A wafer washer turns its cleaner jet on and off with a needle valve, and this housing holds the valve's seat, needle seal and hose connections; 24 are needed a year. Measured from the shoulder of the valve's bonnet (hexagon 41 mm, thread M16 x 1), the bonnet's 14 mm nose reaches 11 mm in and shuts in an O-ring 5 x 2, and the 5 mm needle, with a 60 degree cone and 2 mm of lift, seals on a 3 mm circle at 24 mm. The valve is mounted complete on an upright panel with two M4 threads 58 mm apart, level with the needle's axis; M10 x 1 connectors with 14 mm hexagons bring 60 °C glycol ether cleaner from below and take it away upward, at 3 L/min and 7 MPa, with relief at 8 MPa.

The brief asks for a seat and a seal that hold 8 MPa in hot cleaner, so I mill the body from a block of 316L, 70 x 48 x 42 mm. Seat, seal pocket and bonnet thread are cut from one side in one holding, which keeps the needle true to the seat's edge.

Liquid enters under the seat. While the valve is shut, it lifts the needle with only 8 MPa x 7.1 mm² = 57 N, and the O-ring bears no pressure. The 3 mm seat bore passes 50 cm³/s at about 7 m/s. The O-ring's pocket is 8.2 mm wide, which squeezes the 2 mm cord by nearly a fifth.

The inlet lies 10 mm from the panel, so the connector's hexagon, 16.2 mm over its corners, turns 1.9 mm clear. The counterbores for the two M4 screws pass the bonnet's corners by 1.6 mm, so the screws can be reached with the valve assembled.

CAD program (build123d, mm):

```python
"""Jet valve body."""

import math
from build123d import *

def both(half, about=0):
    """The two places that lie half to each side."""
    return (about - half, about + half)


def grid(us, vs):
    return [(u, v) for u in us for v in vs]


def shifted(points, du=0, dv=0):
    return [(u + du, v + dv) for u, v in points]


PITCH = {3: 0.5, 4: 0.7, 5: 0.8, 6: 1, 8: 1.25, 10: 1.5, 12: 1.75, 16: 2, 20: 2.5}
CLEAR = {3: 3.4, 4: 4.5, 5: 5.5, 6: 6.6, 8: 9, 10: 11, 12: 13.5, 16: 18}
GROOVE_DEPTH = 1.65
GROOVE_W = 2.6
TAP_RUNOUT = 2  # pitches of drilled hole under a blind thread
SMALL_PORT = (10, 10)
VALVE_HOLES, JET_VALVE_HOLES, DIVERTER_HOLES, ISLAND_HOLES, REGULATOR_HOLES = (grid(both(half), [0]) for half in (92, 29, 45, 82, 44))
JET_BODY, JET_INLET_Z, JET_OUTLET_Z, JET_PASSAGE = (70, 48, 42), 10, 22, 4
JET_COUNTERBORE, JET_SCREW_Z = 7.5, 26
JET_SEAT_D, JET_SEAT_Z, JET_ROOM_D, JET_PASSAGE_ENDS = 3, 18, 7, (5, 0)
NEEDLE_D = 5
BONNET_NOSE = 31
CENTRE = [(0, 0)]


def raised(sketch, span, axis="Z", mode=Mode.ADD):
    low, high = sorted(span)
    plane = {"X": Plane.YZ.offset(low), "Y": Plane.XZ.offset(-high), "Z": Plane.XY.offset(low)}[axis]
    extrude(plane * sketch, high - low, dir=plane.z_dir, mode=mode)


def block(u, v, span, axis="Z", r=0, at=CENTRE, mode=Mode.ADD):
    with BuildSketch(mode=Mode.PRIVATE) as outline:
        with Locations(*shifted(at, sum(u) / 2, sum(v) / 2)):
            if r:
                RectangleRounded(abs(u[1] - u[0]), abs(v[1] - v[0]), r)
            else:
                Rectangle(abs(u[1] - u[0]), abs(v[1] - v[0]))
    raised(outline.sketch, span, axis, mode)


def boss(d, span, at=CENTRE, axis="Z", mode=Mode.ADD):
    with BuildSketch(mode=Mode.PRIVATE) as outline:
        with Locations(*at):
            Circle(d / 2)
    raised(outline.sketch, span, axis, mode)


def holes(d, span, at=CENTRE, axis="Z"):
    boss(d, span, at, axis, Mode.SUBTRACT)


def tapped(d, span, at=CENTRE, axis="Z", pitch=None):
    """Blind threads from span[0] to span[1], with the tap drill's hole under them."""
    (mouth, floor), pitch = span, pitch or PITCH[d]
    holes(d, span, at, axis)
    holes(tap_drill(d, pitch), (floor, floor + math.copysign(TAP_RUNOUT * pitch, floor - mouth)), at, axis)


def tap_drill(d, pitch):
    return math.ceil(round(10 * (d - pitch), 3)) / 10


def drill_point(d, place, way):
    """The cone that a drill of 118 degrees leaves where it stops."""
    with BuildPart(mode=Mode.PRIVATE) as tip, Locations(Plane(place, z_dir=way)):
        Cone(d / 2, 0, 0.3 * d, align=(Align.CENTER, Align.CENTER, Align.MIN))
    add(tip.part, mode=Mode.SUBTRACT)


def point(axis, level, u, v):
    return {"X": (level, u, v), "Y": (u, level, v), "Z": (u, v, level)}[axis[-1]]


PIECES = {}
WETTED = ("stainless steel 316L", "polished stainless steel")


def listed(maker, entry, name=None):
    maker.piece = name or maker.__name__.removeprefix("make_").replace("_", " ").capitalize()
    PIECES[maker.piece] = entry
    return maker


def made(stock, **more):
    return lambda maker: listed(maker, {"folder": maker.__name__.removeprefix("make_"), "material": stock[0], "finish": stock[1], **more})


def female(d, span, at=CENTRE, axis="Z", pitch=None, outside=False):
    return [{"male": outside, "d": d, "pitch": pitch or PITCH[d], "from": point(axis, span[0], *p), "to": point(axis, span[1], *p)} for p in at]


JET_PORTS = [(side * JET_BODY[1] / 2, side * (JET_BODY[1] / 2 - SMALL_PORT[1]), z) for side, z in ((-1, JET_INLET_Z), (1, JET_OUTLET_Z))]
JET_BORES = ((NEEDLE_D + 2 * GROOVE_DEPTH - 0.1, BONNET_NOSE - GROOVE_W), (JET_ROOM_D, JET_SEAT_Z), (JET_SEAT_D, JET_INLET_Z))  # and their floors
BONNET_TAP = (JET_BODY[2], BONNET_NOSE + TAP_RUNOUT)


@made(WETTED, threads=female(16, BONNET_TAP, pitch=1) + [thread for *span, z in JET_PORTS for thread in female(10, span, [(0, z)], "Y", 1)])
def make_jet_valve_body():
    """Liquid comes in from below, under the seat, and leaves upward from the room round the needle.

    Y points up. Z runs along the needle, from the panel's face at z = 0 to the bonnet's shoulder at z = 42."""
    wide, high, top = JET_BODY
    with BuildPart() as body:
        block(both(wide / 2), both(high / 2), (0, top), r=4)
        holes(CLEAR[4], (0, top), JET_VALVE_HOLES)
        holes(JET_COUNTERBORE, (JET_SCREW_Z, top), JET_VALVE_HOLES)
        tapped(16, BONNET_TAP, pitch=1)
        for d, floor in JET_BORES:
            holes(d, (floor, top))
        for (mouth, floor, z), end in zip(JET_PORTS, JET_PASSAGE_ENDS):
            tapped(10, (mouth, floor), [(0, z)], "Y", 1)
            holes(JET_PASSAGE, (mouth, end), [(0, z)], "Y")
        drill_point(JET_PASSAGE, (0, JET_PASSAGE_ENDS[0], JET_INLET_Z), (0, 1, 0))
    return body.part


result = make_jet_valve_body()
```
